This is the fixed lower half of an aircraft's left motor nacelle, glued to the wing. z is height above ground, nose up; y runs toward the belly from the wing's datum; x is measured from the motor axis.

- Wing: nose at z = 247. It has a 3.8 mm round hole at x = 14.5 inboard and a 3.8 x 5 mm slot at 14.5 outboard, both at y = 0.4, from z = 238 forward.
- Motor holder: two feet on a plane at y = 1.5, with 2.9 mm tapping screws at x = ±15, z = 261.5 and 269.5. The motor is 27.9 mm across, on y = -4.
- Removable upper half: meets this one at y = 0; M2 screws each side at y = -4.5, z = 263 and 294.
- Spinner: starts at z = 309.5, 34 mm across.

Thrust is 9.3 N, torque up to 0.18 N m. The motor needs cooling air and runs warm. 100 a year.

A warm motor rules out PLA, so I print this in PETG, standing on its front rim, with a 1.1 mm wall.

The thrust line has to come out right without a jig. Two jaws, 5 mm wide, reach over the wing's leading edge, and each has a 3.6 mm peg. The round hole locates and the slot takes up scatter. Thrust pulls the pegs forward, so glue holds them: 9.3 N over one peg's 90 mm² is 0.1 MPa, before the rest of the seat helps.

Thick rails rise to y = 1.5 for the holder's feet, with 2.3 mm pilot holes 10.5 mm deep. They run back to the wing as glue saddles.

Air enters by a chin scoop below the spinner and partly leaves by a 13 mm wide teardrop underneath. Two tabs a side stand up to y = -9 and carry the cover's screws. Where the shell runs out on the wing it ends 0.8 mm thick, not in a feather edge.

The model, in FreeCAD:

```python
"""Left nacelle body, drawn as the right one and mirrored.

Here x runs along the span from the aircraft's middle, so the motor axis lies at x = 202.5 while drawing and at x = -202.5 in the result. y and z are the brief's.
"""

import math
import FreeCAD as App
import Part
from FreeCAD import Vector

GLUE = 0.1  # bond line
ROOT, MIDDLE_JOINT, TIP_JOINT, TIP = 72, 237, 383, 503
LEADING = [(ROOT, 262), (84, 256), (106, 251), (165, 249), (MIDDLE_JOINT, 244), (320, 231), (TIP_JOINT, 208), (444, 163), (480, 119), (497, 70), (TIP, 34)]  # station, z
TRAILING = [(ROOT, 33), (110, 33), (170, 29), (208, 24), (258, 26), (325, 21), (TIP_JOINT, 9)]
THICKNESS = [(ROOT, 20, -1), (110, 19, -1), (MIDDLE_JOINT, 18, 1), (TIP_JOINT, 14.5, 4), (460, 10, 3), (495, 5.5, 1), (TIP, 1.8, 0)]  # station, thickness, droop of the nose
CAMBER, REFLEX, STRAIGHT_FROM = 0.011, 0.009, 0.56  # shares of the chord
EDGE = 0.8  # thickness of every trailing edge
NACELLE_X, MOTOR_Y = 202.5, -4
NACELLE = [(146, 2, -6.5, -5, 5.5), (160, 8.5, -13.5, -7, 9.5), (184, 16.5, -21.5, -8, 13.5), (212, 22, -27.5, -7.5, 17), (240, 24.2, -30, -6, 19), (262, 24.2, -29.5, -4.8, 19.3), (285, 22.3, -26.5, -4.2, 18), (308.5, 17.2, -21.2, MOTOR_Y, 13.2)]
NACELLE_FRONT, NACELLE_WALL, NACELLE_SEAM, NACELLE_TAB = NACELLE[-1][0], 1.1, 0, -9
BLEND, BLEND_FADE = 0.1, 3  # where it meets the wing, the nacelle flares out by this share of its width, over about this height
OUTLET_Z, OUTLET_R, OUTLET_TIP = 200, 6.5, 172  # the motor's cooling outlet on the underside
JAWS_X, JAW_W, JAW_Y, JAW_Z = (NACELLE_X - 14.5, NACELLE_X + 14.5), 5, -11, 230  # two jaws reach over the leading edge
PEG_D, PEG_Y, PEG_Z = 3.6, 0.4, 238.5  # a peg in each jaw enters the wing and sets the thrust line
FAIRING_EDGE, FAIRING_Z = 0.8, (158, 161, 167, 176, 188, 202, 216, 228, 238)  # under the wing the nacelle ends in an edge so thick, which runs out toward the leading edge
SIDE_SCREWS_Y = -4.5
SIDE_SCREWS_Z = (294, 263)
SCREW_PAD = 2.1
HOLDER_FEET_X = 15
HOLDER_FEET_Y = 5.5
HOLDER_SCREWS_Z = (-8, -16)
HOLDER_PILOT = 10.5
MOTOR_H = 32
PROP_SEAT = NACELLE_FRONT + 1
MOTOR_Z = PROP_SEAT - MOTOR_H
PILOT_29 = 2.3


def row_at(rows, x):
    """The row at x, on curves that pass through the given rows and never overshoot them."""
    k = min(max(sum(r[0] <= x for r in rows) - 1, 0), len(rows) - 2)
    step = lambda i: rows[i + 1][0] - rows[i][0]

    def slope(i, c):
        a = min(max(i - 1, 0), len(rows) - 3)
        p, q = ((rows[j + 1][c] - rows[j][c]) / step(j) for j in (a, a + 1))
        if i == a + 1:
            u, v = 2 * step(i) + step(a), step(i) + 2 * step(a)
            return (u + v) * p * q / (u * q + v * p) if p * q > 0 else 0
        near, far, share = (p, q, step(a)) if i == 0 else (q, p, step(a + 1))
        end = near + (near - far) * share / (step(a) + step(a + 1))
        return end if end * near > 0 else 0

    h, t = step(k), (x - rows[k][0]) / step(k)
    out = [(1 + 2 * t) * (1 - t) ** 2 * rows[k][c] + t * (1 - t) ** 2 * h * slope(k, c) + t * t * (3 - 2 * t) * rows[k + 1][c] + t * t * (t - 1) * h * slope(k + 1, c) for c in range(1, len(rows[0]))]
    return out if len(out) > 1 else out[0]


def steps(a, b, count):
    return [a + (b - a) * k / count for k in range(count + 1)]


def curve(points, closed=False):
    spline = Part.BSplineCurve()
    spline.interpolate(Points=points, PeriodicFlag=closed, Parameters=[float(k) for k in range(len(points) + closed)])
    return spline.toShape()


def lofted(sections):
    return Part.makeLoft(sections, True, False, False, 8)


def prism(points, way):
    return Part.Face(Part.makePolygon(points + points[:1])).extrude(way)


def barrel(d, start, end):
    way = end - start
    return Part.makeCylinder(d / 2, way.Length, start, way)


def largest(part):
    return max(part.Solids, key=lambda s: s.Volume)


def wing_row(u):
    """Nose z, tail z, thickness, droop and share of the camber at a station."""
    return (row_at(LEADING, u), row_at(TRAILING, u), *row_at(THICKNESS, u), 1)


def grown(row, gap):
    return (row[0] + 1.5 * gap, row[1] - 6 * gap, row[2] + 2 * gap, *row[3:])


def airfoil(row, z):
    """Mean line and half thickness of a section at height z."""
    nose, tail, thick, droop, cambered = row
    chord = nose - tail
    f = min(max((nose - z) / chord, 0), 1)
    fore, aft = max(1 - f / STRAIGHT_FROM, 0), max(f - STRAIGHT_FROM, 0) / (1 - STRAIGHT_FROM)
    mean = droop * fore**2 - cambered * chord * (CAMBER * 6.75 * (1 - fore) * fore**2 + REFLEX * aft**2)
    return mean, 1.5 * thick * math.sqrt(f) * (1 - f) * (1 - 0.45 * f) + EDGE / 2 * f


def skin_point(u, z, side):
    """On the wing's upper (-1) or lower (1) surface."""
    mean, half = airfoil(wing_row(u), z)
    return Vector(u, mean + side * half, z)


def foil_section(row, u):
    """The airfoil at station u."""
    nose, tail = row[:2]
    points = []
    for t in steps(-1, 1, 24):
        z = nose - (nose - tail) * t * t
        mean, half = airfoil(row, z)
        points.append(Vector(u, mean + math.copysign(half, t), z))
    return Part.Wire([curve(points), Part.makeLine(points[-1], points[0])])


def wing_seat(start, end):
    """The wing with a bond line round it, for what sits on its skin."""
    return lofted([foil_section(grown(wing_row(u), GLUE), u) for u in steps(start, end, 4)])


def gable(x, apex, way, flat):
    """A hollow's end that prints without support: all that lies short of a roof which closes toward z = apex, going that way."""
    corners = [(-flat / 2, 0), (-flat / 2 - 150, -150 * way), (flat / 2 + 150, -150 * way), (flat / 2, 0)]
    return prism([Vector(x + u, -90, apex + z) for u, z in corners], Vector(0, 180, 0))


def teardrop(r, z, tip):
    half = math.atan2(r - r / 5, z - tip)  # half the angle that each flank turns through
    bend = (z - tip) / math.sin(2 * half)
    at = lambda x, z: Vector(NACELLE_X + x, 0, z)
    right, left = (Part.Arc(at(hand * r, z), at(hand * (r - bend * (1 - math.cos(half))), z - bend * math.sin(half)), at(hand * r / 5, tip)).toShape() for hand in (1, -1))
    top = Part.Arc(at(r, z), at(0, z + r), at(-r, z)).toShape()
    return Part.Face(Part.Wire([top, left, Part.makeLine(at(-r / 5, tip), at(r / 5, tip)), right]))


def wing_outline(u):
    nose, tail = wing_row(u)[:2]
    points = [skin_point(u, nose - (nose - tail) * t * t, math.copysign(1, t)) for t in steps(-0.8, 0.8, 640)]
    return [(p.y, p.z) for p in points]


WING_OUTLINES = {hand: wing_outline(NACELLE_X + hand * NACELLE[4][1]) for hand in (1, -1)}  # at the nacelle's flanks


def flare(hand, y, z):
    """By how much the blend widens a nacelle's flank: by BLEND at the wing's skin, and not at all far from it."""
    u = NACELLE_X + hand * NACELLE[4][1]
    mean, half = airfoil(wing_row(u), z)
    away = min(math.dist((y, z), p) for p in WING_OUTLINES[hand]) * (-1 if abs(y - mean) < half else 1)
    return 1 + BLEND * (1 - math.tanh(away / BLEND_FADE))


def nacelle_section(z, wall=0):
    (wide, top, mid, low), ahead = row_at(NACELLE, z), row_at(NACELLE, z + 0.1)
    wide, top, low = (v + hand * wall * math.hypot(1, (w - v) / 0.1) for v, w, hand in ((wide, ahead[0], -1), (top, ahead[1], 1), (low, ahead[3], -1)))
    points = []
    for t in steps(0.35, 0.35 + 2 * math.pi, 20 if wall else 60)[:-1]:
        y = mid + (low - mid if math.cos(t) > 0 else mid - top) * math.cos(t)
        points.append(Vector(NACELLE_X + wide * (1 if wall else flare(math.copysign(1, math.sin(t)), y, z)) * math.sin(t), y, z))
    return Part.Wire([curve(points, closed=True)])


def nacelle(wall=0):
    return lofted([nacelle_section(z, wall) for z in (steps(168, NACELLE_FRONT + 1, 28) if wall else steps(NACELLE[0][0], NACELLE_FRONT, 40))])


def nacelle_room():
    return nacelle(NACELLE_WALL).common(gable(NACELLE_X, 169, -1, 4))


def below_seam():
    """The body's side of the seam, with the two tabs a side that stand up into the cover."""
    seam, tab = NACELLE_SEAM, NACELLE_TAB
    front = NACELLE_FRONT - 0.005  # a hair off the front leaves nacelle and chin with one flat end
    notches = [p for z in SIDE_SCREWS_Z for p in ((seam, z + 11), (tab, z + 3.5), (tab, z - 4.5), (seam, z - 8))]
    outline = [(40, 130), (40, front), (seam, front), *notches, (seam, 130)]
    return prism([Vector(NACELLE_X - 35, y, z) for y, z in outline], Vector(70, 0, 0))


def side_screws():
    """The seat of each side screw and the direction out of the nacelle."""
    seats = []
    for z in SIDE_SCREWS_Z:
        wide, slope = row_at(NACELLE, z)[0], row_at(NACELLE, z + 0.5)[0] - row_at(NACELLE, z - 0.5)[0]
        seats += [(Vector(NACELLE_X + hand * (wide + 0.6), SIDE_SCREWS_Y, z), Vector(hand, 0, -slope).normalize()) for hand in (1, -1)]
    return seats


def chin(wall=0):
    """The cooling inlet under the spinner."""
    rows = ((NACELLE_FRONT + wall, 10, 7, 11.8), (298, 10, 7, 12.2), (288, 8.5, 6, 12.4), (278, 6, 4, 12.5))
    return lofted([Part.Wire([Part.Ellipse(Vector(NACELLE_X, y, z), wide - wall, high - wall).toShape()]) for z, wide, high, y in rows[: 3 if wall else 4]])


def fairing_edge(hand, z):
    """The station at which a nacelle's underside stands FAIRING_EDGE off its seat on the wing."""
    wide, _, mid, low = row_at(NACELLE, z)
    y = skin_point(NACELLE_X, z, 1).y + GLUE + FAIRING_EDGE
    return NACELLE_X + hand * wide * flare(hand, y, z) * math.sqrt(1 - ((y - mid) / (low - mid)) ** 2)


def make_right_nacelle_body():
    rail_y = MOTOR_Y + HOLDER_FEET_Y

    # holder seats and glue saddles
    rail = ((HOLDER_FEET_X - 3, 236), (30, 236), (30, MOTOR_Z + 14), (HOLDER_FEET_X - 3, MOTOR_Z - 4))
    rails = [prism([Vector(NACELLE_X + hand * x, rail_y, z) for x, z in rail], Vector(0, 26, 0)) for hand in (1, -1)]

    # the jaws' fronts are ramped, to print without support
    front = MOTOR_Z + HOLDER_SCREWS_Z[-1] - 4.5
    jaw = ((rail_y + 1, JAW_Z), (rail_y + 1, front), (rail_y, front), (JAW_Y, front + JAW_Y - rail_y), (JAW_Y, JAW_Z))
    jaws = [prism([Vector(u - JAW_W / 2, y, z) for y, z in jaw], Vector(JAW_W, 0, 0)) for u in JAWS_X]
    supports = rails[0].multiFuse(rails[1:] + jaws).removeSplitter()

    body = nacelle().fuse(chin())
    body = body.cut(nacelle_room().cut(supports))
    body = body.cut(chin(NACELLE_WALL))

    # above the seam only the tabs and the jaws stay
    round_jaws = Part.makeBox(JAWS_X[1] - JAWS_X[0] + 2 * JAW_W, NACELLE_SEAM - JAW_Y + 2, 30, Vector(JAWS_X[0] - JAW_W, JAW_Y - 1, JAW_Z - 1))
    body = body.common(below_seam().fuse(round_jaws))
    body = body.cut(wing_seat(170, 235))

    # takes the feather edge off the underside
    tail, *along, run_out = FAIRING_Z
    inner, outer = ([Vector(fairing_edge(hand, z), 0, z) for z in along] + [Vector(fairing_edge(hand, run_out) + 2 * hand, 0, run_out)] for hand in (-1, 1))
    fairing = Part.BSplineCurve()
    fairing.interpolate([*inner[::-1], Vector(NACELLE_X, 0, tail), *outer])
    foot = NACELLE[0][0] - 1
    rest = Part.makePolygon([outer[-1], Vector(outer[-1].x, 0, foot), Vector(inner[-1].x, 0, foot), inner[-1]])
    body = body.cut(Part.Face(Part.Wire([fairing.toShape(), *rest.Edges])).extrude(Vector(0, 20, 0)))

    for u in JAWS_X:
        body = body.fuse([
            barrel(PEG_D, Vector(u, PEG_Y, PEG_Z + 1.5), Vector(u, PEG_Y, 250)),
            Part.makeCone(PEG_D / 2 - 0.8, PEG_D / 2, 1.5, Vector(u, PEG_Y, PEG_Z)),
        ])

    # cooling outlet
    body = body.cut(teardrop(OUTLET_R, OUTLET_Z, OUTLET_TIP).extrude(Vector(0, 25, 0)))

    seats = side_screws()
    body = body.fuse([barrel(5, seat, seat - out * SCREW_PAD) for seat, out in seats])
    body = body.cut([barrel(2.5, seat - out * 4, seat + out * 4) for seat, out in seats])
    body = body.cut([barrel(PILOT_29, Vector(NACELLE_X + x, rail_y - 1, MOTOR_Z + z), Vector(NACELLE_X + x, rail_y + HOLDER_PILOT, MOTOR_Z + z)) for x in (HOLDER_FEET_X, -HOLDER_FEET_X) for z in HOLDER_SCREWS_Z])
    return largest(body)


piece = make_right_nacelle_body()

result = piece.mirror(Vector(0, 0, 0), Vector(1, 0, 0))
Part.show(result)
```
